Four of these hold a 4.5 kg camera drone off the ground. Each hangs under a horizontal square aluminium arm, 10 mm wide and high, whose underside is 281 mm above the ground. Measured from the aircraft's vertical axis, the arm is free of wires on the outside from 95 to 320 mm; the motor's wires run inside it. It must not be drilled, and a broken leg has to be changed in the field. The foot must stand at least 250 mm out; below a height of 175 mm, everything within 160 mm of the axis belongs to the swinging camera mount. A hard landing puts 45 N upward on one foot. The legs work outdoors, and 1,200 are needed a year.

With 1,200 a year a mould pays, and glass-filled nylon gives stiffness with some toughness. The leg is moulded lying flat, so rails and ribs are drafted both ways from its middle plane.

Two rails, 3 mm thick, run from the head to the foot with nine ribs between them. They turn the foot's bending load into push and pull: near the foot, where they part, 45 N gives about 380 N in a rail, or 17 MPa over 23 mm². Below that they are one bar, which bends: just above the foot it is about 8 mm wide and 3.5 mm thick, and 45 N on a lever of 13.5 mm gives 37 MPa. Damp glass-filled nylon breaks at about 100 MPa.

The head has two saddles, 10.2 mm wide for the 10 mm arm. A cable tie round each holds the leg without a hole in the arm and is cut to change it. The inner tie sees about 100 N. Pockets core out the thick blocks; they and the saddles need a slide in the mould.

The foot is a 21 mm ring, 277 mm from the axis, with a round rim. It leans by 42°. Its 13 mm eye lies across the mould's draw, so it is drilled afterwards.

The model, in CadQuery:

```python
"""Landing leg."""

import math
import cadquery as cq

ARM_Z, ARM_W = 286, 10
LEG_SEAT_Z = ARM_Z - ARM_W / 2
OUTER_RAIL, INNER_RAIL = ((147.5, 272.5), (270.9, 13.4)), ((116, 272.5), (270.4, 13.4))
RAIL_T, OUTER_RAIL_W, INNER_RAIL_W, RIB_T, RIB_W = 3, 8.2, 7.6, 2, 5
LEG_RIBS = ((262, 245), (230, 230), (214, 201), (185, 185), (163, 154), (140, 140), (118, 114), (93, 93), (68, 68))  # heights on the outer and the inner rail
LEG_BLOCKS = ((99, 123), (143, 160))
LEG_CHEEKS = ((99, 110), (143, 156))
LEG_HEAD_W, LEG_HEAD_H, LEG_CHEEK_H, LEG_WALL, LEG_DRAFT = 16.4, 10, 9.5, 2.4, 1
SADDLE_PLAY = 0.2
FOOT_R, FOOT_D, FOOT_BORE, FOOT_T, FOOT_CROWN, FOOT_TILT = 277, 21, 13, 4, 0.2, 42
FOOT_Z = (FOOT_D - FOOT_T) / 2 * math.sin(math.radians(FOOT_TILT)) + FOOT_T / 2


def rail_at(rail, z):
    (r0, z0), (r1, z1) = rail
    return r0 + (r1 - r0) * (z - z0) / (z1 - z0)


def leg_bar(start, end, thick, wide):
    """A rail or rib of the lattice, drafted both ways from the leg's middle plane."""
    a, b = cq.Vector(start[0], 0, start[1]), cq.Vector(end[0], 0, end[1])
    edge = thick / 2 - wide / 2 * math.tan(math.radians(2 * LEG_DRAFT))
    points = [(0, -thick / 2), (wide / 2, -edge), (wide / 2, edge), (0, thick / 2), (-wide / 2, edge), (-wide / 2, -edge)]
    section = cq.Sketch().polygon(points + points[:1]).vertices("<X or >X").fillet(thick / 4)
    return cq.Workplane(cq.Plane(a, cq.Vector(0, 1, 0), b - a)).placeSketch(section).extrude((b - a).Length)


def foot_plane():
    tilt = math.radians(FOOT_TILT)
    return cq.Plane((FOOT_R, 0, FOOT_Z), (0, 1, 0), (math.sin(tilt), 0, math.cos(tilt)))


def leg_saddle(reach=2 * ARM_W):
    """The room for the arm between the cheeks, and the pockets that core the blocks out."""
    r0, r1 = LEG_BLOCKS[0][0], LEG_BLOCKS[1][1]
    length, width = r1 - r0 + 2 * LEG_WALL, ARM_W + SADDLE_PLAY
    flare = reach * math.tan(math.radians(0.6 * LEG_DRAFT))
    saddle = (
        cq.Workplane("XY", origin=((r0 + r1) / 2, 0, LEG_SEAT_Z))
        .rect(length, width)
        .workplane(offset=reach)
        .rect(length + 2 * flare, width + 2 * flare)
        .loft(combine=True)
    )
    depth = LEG_HEAD_H - LEG_WALL
    flare = depth * math.tan(math.radians(LEG_DRAFT))
    for r0, r1 in LEG_BLOCKS:
        length, width = r1 - r0 - 2 * LEG_WALL, ARM_W - 1
        floor = cq.Sketch().rect(length, width).vertices().fillet(1.5)
        mouth = cq.Sketch().rect(length + 2 * flare, width + 2 * flare).vertices().fillet(1.5 + flare)
        pocket = (
            cq.Workplane("XY", origin=((r0 + r1) / 2, 0, LEG_SEAT_Z - depth))
            .placeSketch(floor, mouth.moved(cq.Location(cq.Vector(0, 0, depth))))
            .loft()
        )
        saddle = saddle.union(pocket)
    return saddle


def head_profile(inset=0):
    """Side view of the blocks, cheeks and web, drawn in by the draft's inset with sharp inner corners."""
    (a0, a1), (b0, b1) = ((r0 + inset, r1 - inset) for r0, r1 in LEG_BLOCKS)
    (c0, c1), (d0, d1) = ((r0 + inset, r1 - inset) for r0, r1 in LEG_CHEEKS)
    bottom, web = LEG_SEAT_Z - LEG_HEAD_H + inset, LEG_SEAT_Z - LEG_WALL + inset
    lip, top = LEG_SEAT_Z + 1 - inset, LEG_SEAT_Z + LEG_CHEEK_H - inset
    outline = [
        (a0, bottom), (a1, bottom), (a1, web), (b0, web), (b0, bottom), (b1, bottom), (b1, lip),
        (d1, lip), (d1, top), (d0, top), (d0, lip), (c1, lip), (c1, top), (c0, top),
    ]
    return (
        cq.Sketch()
        .polygon(outline + outline[:1])
        .vertices("<Y")
        .fillet(3 - inset)
        .reset()
        .vertices(">Y")
        .fillet(2 - inset)
        .reset()
    )


def leg_moulding():
    """Lattice leg with two saddles for the arm and a round foot; x is measured from the aircraft's vertical axis, z from the ground."""
    bars = [leg_bar(*OUTER_RAIL, RAIL_T, OUTER_RAIL_W), leg_bar(*INNER_RAIL, RAIL_T, INNER_RAIL_W)]
    bars += [leg_bar((rail_at(OUTER_RAIL, a), a), (rail_at(INNER_RAIL, b), b), RIB_T, RIB_W) for a, b in LEG_RIBS]
    foot, ring = foot_plane(), (FOOT_D - FOOT_T) / 2
    half = LEG_HEAD_W / 2
    side = head_profile(half * math.tan(math.radians(LEG_DRAFT)))
    leg = (
        cq.Workplane("XZ")
        .placeSketch(head_profile(), side.moved(cq.Location(cq.Vector(0, 0, half))))
        .loft()
        .mirror("XZ", union=True)
    )
    for bar in bars:
        leg = leg.union(bar)
    pad = (
        cq.Workplane(cq.Plane(foot.origin, foot.yDir, cq.Vector(0, 1, 0)))
        .moveTo(0, -FOOT_T / 2 - FOOT_CROWN)
        .lineTo(ring, -FOOT_T / 2)
        .threePointArc((ring + FOOT_T / 2, 0), (ring, FOOT_T / 2))
        .lineTo(0, FOOT_T / 2 + FOOT_CROWN)
        .close()
        .revolve(360, (0, 0, 0), (0, 1, 0))
    )
    return leg.union(pad).cut(leg_saddle())


bore = cq.Workplane(foot_plane()).circle(FOOT_BORE / 2).extrude(FOOT_T, both=True)

result = leg_moulding().cut(bore)
```
